Design the short axle that carries and turns one driven wheel of a 2 t rail car. All positions are from the wheel's middle, positive toward the car's centre.

- Wheel hub: from -45 to +65 mm, bore 40 H7 with a keyway for a 12 x 8 key. It must not shift sideways.
- Two bearings, bore 35 mm. Their load centres are at ±95 mm; the inner rings reach from ±77.5 to ±120.4 mm.
- A clamp coupling, bore 35 mm with a keyway for a 10 x 8 key, starts at +123 mm. The shaft it joins begins at +169 mm.
- Wheel load 9 kN, always upward from the rail while the axle turns; torque up to 180 N m in both directions, under braking.
- Damp air; the wheel is fitted from the outer end.
- 24 a year.

The wheel bends the axle by 9 kN × 190 / 4 = 428 N m. In the 40 mm seat, less its keyway, that is about 80 MPa, reversing at every turn. 42CrMo4 leaves a good margin at the keyway's notch.

The axle is turned between 60 degree centres, which also serve for grinding the journals. From the outside in:
- a 35 mm journal
- a 39.5 mm lead, over which the wheel slides freely
- the seat at 40.04 mm, a press fit in H7
- a 48 mm collar at +65 mm, against which the hub is pressed
- the inner journal, ending at +168 mm, 1 mm short of the next shaft

Shoulders at ±77.5 mm meet both bearing rings. The wheel's keyway is 80 mm long, inside the 110 mm hub. The coupling's is 32 mm and closed at both ends; the clamping shares its torque.

The model, in OpenSCAD:

```openscad
// Drive axle.

$fn = 96;

// DIN 6885 by shaft: width, height, depth in shaft
KEY_40 = [12, 8, 5];
KEY_35 = [10, 8, 5];
RAIL_X = -610;
STRIP_X = 730;
GAUGE = STRIP_X - RAIL_X;
GROOVED_W = 90;
HUB_X = [-GROOVED_W / 2, 65];
AXLE_D = 35;
// H7/r6: the wheel is keyed, and pressed on up to the axle's collar
SEAT_D = 40;
SEAT_TIGHT = 0.04;
WHEEL_KEY_L = 80;
SEAT_LEAD_D = 39.5;
AXLE_COLLAR_D = 48;
AXLE_EDGE = 1;
// the axles are ground between centres
CENTRE_D = 6;
CENTRE_ANGLE = 60;
CENTRE_DEEP = CENTRE_D / 2 / tan(CENTRE_ANGLE / 2);
AXLE_END = 122;
DRIVE_END = 168;
COUPLING = [65, 90];
COUPLING_KEY_L = 32;
COUPLING_KEY_IN = COUPLING[1] / 4;
UC207_SHORT = 17.5;
BEAM_OFF = 575; // side beams and inner bearings, from the middle of the track
BEARING_OFF = GAUGE / 2 - BEAM_OFF; // from a wheel to each of its bearings
JOURNAL_X = BEARING_OFF - UC207_SHORT; // the axle's shoulders meet the bearings' inner rings

// The body of revolution of [radius, length] points about the x axis.
module turned(points) {
    rotate([0, 90, 0])
        rotate_extrude()
            polygon(points);
}

// A closed keyway along x, centred on the origin and open towards +z.
module keyway(shaft_d, key, length) {
    width = key[0];
    height = key[1];
    deep = key[2];
    translate([0, 0, shaft_d / 2 - deep])
        linear_extrude(height)
            hull()
                for (side = [-1, 1])
                    translate([side * (length - width) / 2, 0])
                        circle(d = width);
}

// From the outside in: journal, lead for the wheel, seat, collar, journal.
module axle(end) {
    journal = AXLE_D / 2;
    lead = SEAT_LEAD_D / 2;
    fit = (SEAT_D + SEAT_TIGHT) / 2;
    collar = AXLE_COLLAR_D / 2;
    edge = AXLE_EDGE;

    difference() {
        turned([
            [0, CENTRE_DEEP - AXLE_END],
            [CENTRE_D / 2, -AXLE_END],
            [journal - edge, -AXLE_END],
            [journal, edge - AXLE_END],
            [journal, -JOURNAL_X],
            [lead, -JOURNAL_X],
            [lead, HUB_X[0] - edge],
            [fit, HUB_X[0]],
            [fit, HUB_X[1]],
            [collar, HUB_X[1]],
            [collar, JOURNAL_X],
            [journal, JOURNAL_X],
            [journal, end - edge],
            [journal - edge, end],
            [CENTRE_D / 2, end],
            [0, end - CENTRE_DEEP]
        ]);
        translate([(HUB_X[0] + HUB_X[1]) / 2, 0, 0])
            keyway(SEAT_D, KEY_40, WHEEL_KEY_L);
    }
}

difference() {
    axle(DRIVE_END);
    translate([DRIVE_END - COUPLING_KEY_IN, 0, 0])
        keyway(AXLE_D, KEY_35, COUPLING_KEY_L);
}
```
